A vertical stem carries a suction pad and hangs on a compression spring. Design the piece at the stem's upper end that holds the spring down and limits the stem's drop.

Heights are from the spring's lower seat, a collar loose on the stem. At rest a shoulder of the stem holds it up against the spring. Under load it stands on the stem's guide and the stem drops through it; when the pad lands, it rises with the stem.
- Spring: 31 mm outside, 5 mm wire, 60 N/mm, 74 mm free, 40 mm solid. It must stand 71 mm long at rest.
- The collar has a spigot round the stem, 19.3 mm in diameter, its top at 4 mm.
- The stem is M14, threaded from 67 to 92 mm. A 7 mm jam nut goes on last.
- After 17 mm of drop the stem must stop solidly on the spigot.

The spring gives up to 1.2 kN; the stop takes 2.5 kN in the proof test. Indoor workshop, 1200 a year.

Holding the spring and stopping the stem fit in one piece: a hexagon nut with a long sleeve down inside the coil. At the stop the spring is still 54 mm long, well clear of its solid 40.

The nut's face lies at 71 mm and the spigot's top at 4, so a 17 mm drop leaves a sleeve of 50 mm. It is 19.3 mm outside, matching the spigot and 0.85 mm a side inside the coil, which it keeps central. Its bore is 14.5 mm, to clear the stem. In the proof test it carries 2.5 kN / 127 mm² = 20 MPa.

The hexagon is 27 mm across flats, just over the coil's mean diameter of 26, so the wire sits on it all round. It is 12 mm high and threaded throughout, which leaves room for the jam nut. It is turned from free-cutting hexagon bar, so the flats come with the stock, and zinc plated.

The part in CadQuery (millimetres):

```python
"""Top spring nut, drawn upside down: z = 0 is the hexagon's upper face, 83 mm above the collar, and +Z points down the stem."""

import math
import cadquery as cq

M14 = (14, 2, 12)
STEM_DOWN = 17
NUT_AF, NUT_H, NUT_SLEEVE_D, NUT_PLAY = 27, 12, 19.3, 0.5
COLLAR_SPIGOT = 4
LOAD_SPRING = dict(wire=5, outer=31, active_coils=6, free_length=74, fitted_length=71)
TOP_SLEEVE_L = LOAD_SPRING["fitted_length"] - COLLAR_SPIGOT - STEM_DOWN


def chamfered_hexagon(across_flats, height):
    """The revolved limit that breaks a hexagon's corners at 30 degrees at both ends of height. Given twice the nut's height, it leaves the spring's face whole."""
    flat, corner = across_flats / 2, across_flats / 2 + across_flats / 10
    drop = (corner - flat) * math.tan(math.radians(30))
    return [(0, 0), (flat, 0), (corner, drop), (corner, height - drop), (flat, height), (0, height)]


sleeve = TOP_SLEEVE_L
size = M14

limit = (
    cq.Workplane("XZ")
    .polyline(chamfered_hexagon(NUT_AF, 2 * NUT_H))
    .close()
    .revolve(360, (0, 0), (0, 1))
)
stem = (
    cq.Workplane("XY", origin=(0, 0, NUT_H))
    .circle(NUT_SLEEVE_D / 2)
    .extrude(sleeve)
    .faces(">Z")
    .edges()
    .chamfer(0.3)
)
clearance = cq.Workplane("XY", origin=(0, 0, NUT_H)).circle((size[0] + NUT_PLAY) / 2).extrude(sleeve)
thread = cq.Workplane("XY").circle(size[0] / 2).extrude(NUT_H)

result = (
    cq.Workplane("XY")
    .polygon(6, NUT_AF / math.cos(math.radians(30)))
    .extrude(NUT_H)
    .intersect(limit)
    .union(stem)
    .cut(clearance)
    .cut(thread)
)
```
